All earth wires in the cabinet meet on one bar low on the left wall. Measure from the midpoint between its two M8 studs, which are 170 apart on a level line; x runs toward the cabinet's rear.

Spacers hold the bar 32 mm off the wall, and the studs reach 18 mm beyond them; washer and nut take 9. Two 6 mm² wires arrive now, the station's earth and the door's bond, on M6 ring lugs 11 mm across. Sites will add relays, so leave three more places. Every lug gets its own screw, driven from the front without a nut behind.

At the rear end the bar must also accept a standard 25 mm bar joint (DIN 43673) with two M10 bolts. From door to station earth we allow 0.1 ohm. There are 70 mm free above and below, and 200 to each side. Indoors; 150 a year.

The joint at the rear end sets the width at 25 mm, with 11 mm holes 12.5 and 42.5 from the end. Copper keeps the bar's share of the 0.1 ohm negligible: 0.0172 × 0.3 / 150 = 0.00003 ohm.

The thickness comes from the screws. The lugs' screws get no nuts, so the five M6 holes are tapped, and 6 mm gives them a thread as long as their diameter. Bar, washer and nut then take 15 of the studs' 18 mm.

The M6 holes are 30 apart between the studs, which leaves 19 mm between neighbouring lugs. The studs pass through 9 mm holes. With the joint's holes beyond the rear stud, the bar reaches 150 to the rear, and as far forward.

It is sawn from flat 25 × 6 stock, so only its length is cut, then drilled and tapped in a jig. Tin keeps the contact faces from tarnishing.

CAD program (build123d, mm):

```python
"""Earth bar."""

from build123d import *

EARTH_BAR = (300, 25, 6)
EARTH_STUDS = 170
EARTH_WAYS, EARTH_PITCH, BAR_END_HOLE, BAR_END = 5, 30, 11, (12.5, 42.5)
CLEAR = {3: 3.4, 4: 4.5, 5: 5.5, 6: 6.6, 8: 9, 12: 13.5}
ON = (Align.CENTER, Align.CENTER, Align.MIN)


def pair(centres, spacing):
    """Two places side by side about each centre."""
    return [(u + side * spacing / 2, v) for u, v in centres for side in (-1, 1)]


EARTH_HOLES = [((k - (EARTH_WAYS - 1) / 2) * EARTH_PITCH, 0) for k in range(EARTH_WAYS)]

with BuildPart() as bar:
    Box(*EARTH_BAR, align=ON)
    with Locations(*pair([(0, 0)], EARTH_STUDS)):
        Hole(CLEAR[8] / 2)
    with Locations(*EARTH_HOLES):
        Hole(6 / 2)  # M6
    with Locations(*[(EARTH_BAR[0] / 2 - inset, 0) for inset in BAR_END]):
        Hole(BAR_END_HOLE / 2)  # bar end 25, DIN 43673

result = bar.part
```
